The yoke from which a robot's arm hangs turns on a fixed steel pin, and this part is the yoke's rear support. With y backward along the pin and z up from its axis, the yoke's block ends at y = 25, from z = -23 to -31.5 and 50 mm wide, with M3 threads at z = -27.25, 13 and 20.5 mm to each side. A wheel on the pin turns up to y = 24; the pin's 8 mm end takes an 8 x 16 x 5 bearing from y = 25 on, loaded with 760 N at peak, and a magnet on it ends at y = 32.4. A sensor board, 28 mm across with two M2 holes 21 mm apart, must sit 0.5 to 1 mm behind the magnet, and its thin lead needs a clip with an M2.5 screw; five a year.

The magnet settles the thickness. With the board on the cheek's rear face, that face must lie at about y = 33, so the cheek is 8 mm thick and the gap is 0.6 mm. That gives 5 mm for the bearing's seat and a 3 mm shoulder behind it, open to 14 mm so that it touches the outer ring only and lets the magnet through.

The load is light for this section: 760 / (16 x 5) = 9.5 MPa in the seat. So 6061 is enough, milled from plate as a flat piece with a round end of 21 mm radius that narrows from the 50 mm foot.

Four M3 screws hold the foot. Their heads are sunk 6 mm, which leaves a 2 mm web, so that short M3 x 8 screws reach well into the block. The board's two M2 threads are blind, 1.5 mm outside the bearing's seat. The lead's clip has a tapped hole just above the foot, clear of the board.

CAD program (CadQuery, mm):

```python
"""Shoulder rear cheek."""

import math
import cadquery as cq

SEAT_FIT = 0.02  # N7: the seat of an outer ring of 30 or more is so much under its size; M7, half of it, from 14 on
LEAD_IN = 0.3
ENCODER_T = 1
ENCODER_HOLES = [(-10.5, 0), (10.5, 0)]
SHOULDER_REAR, SHOULDER_BACK = 25, 33
YOKE_TOP, YOKE_END, YOKE_HALF, REAR_EYE_R = -23, -31.5, 25, 21
CORNER_R = 2
ORIGIN = (0, 0)


def polar(r, angle, about=ORIGIN):
    return about[0] + r * math.cos(math.radians(angle)), about[1] + r * math.sin(math.radians(angle))


thick = SHOULDER_BACK - SHOULDER_REAR

# The cheek: a taut band round the eye and the two lower corners
right = (YOKE_HALF - CORNER_R, YOKE_END + CORNER_R)
left = (-right[0], right[1])
normal = math.degrees(
    math.atan2(-right[1], -right[0]) - math.acos((CORNER_R - REAR_EYE_R) / math.hypot(*right))
)
part = (
    cq.Workplane("XZ", origin=(0, SHOULDER_REAR, 0))
    .moveTo(*polar(REAR_EYE_R, normal))
    .threePointArc((0, REAR_EYE_R), polar(REAR_EYE_R, 180 - normal))
    .lineTo(*polar(CORNER_R, 180 - normal, left))
    .threePointArc(polar(CORNER_R, 225, left), (left[0], YOKE_END))
    .lineTo(right[0], YOKE_END)
    .threePointArc(polar(CORNER_R, -45, right), polar(CORNER_R, normal, right))
    .close()
    .extrude(-thick)
)

# Seat for bearing 688, with a shoulder that touches the outer ring only
outside, width = 16, 5
part = (
    part.copyWorkplane(cq.Workplane("XZ", origin=(0, SHOULDER_REAR, 0)))
    .cboreHole(outside - 2, outside - SEAT_FIT / 2, width)
    .edges(cq.selectors.BoxSelector((-9, SHOULDER_REAR - 1, -9), (9, SHOULDER_REAR + 0.1, 9), boundingbox=True))
    .chamfer(LEAD_IN)
)

# Blind M2 holes for the encoder board, with room for the tap's lead
d, pitch, length = 2, 0.4, 4
thread_end = ENCODER_T - length - 1.6 * pitch
floor = thread_end - 1.6 * pitch
drill_r = (d - pitch) / 2
tapped = (
    cq.Workplane("XY", origin=(0, SHOULDER_BACK, 0))
    .polyline([
        (0, 0),
        (d / 2, 0),
        (d / 2, thread_end),
        (drill_r, thread_end),
        (drill_r, floor),
        (0, floor - drill_r * math.tan(math.radians(20))),
    ])
    .close()
    .revolve(360, (0, 0), (0, 1))
)
for x, z in ENCODER_HOLES:
    part = part.cut(tapped.translate((x, 0, z)))

# Counterbored holes for the M3 yoke screws, and the tapped hole for a cable clip; points are (z, x)
back = cq.Workplane("ZX", origin=(0, SHOULDER_BACK, 0))
part = (
    part.copyWorkplane(back)
    .pushPoints([((YOKE_TOP + YOKE_END) / 2, x) for x in (-20.5, -13, 13, 20.5)])
    .cboreHole(3.4, 6, thick - 2)
    .copyWorkplane(back)
    .pushPoints([(-16, 20)])
    .hole(2.5)
)

result = part
```
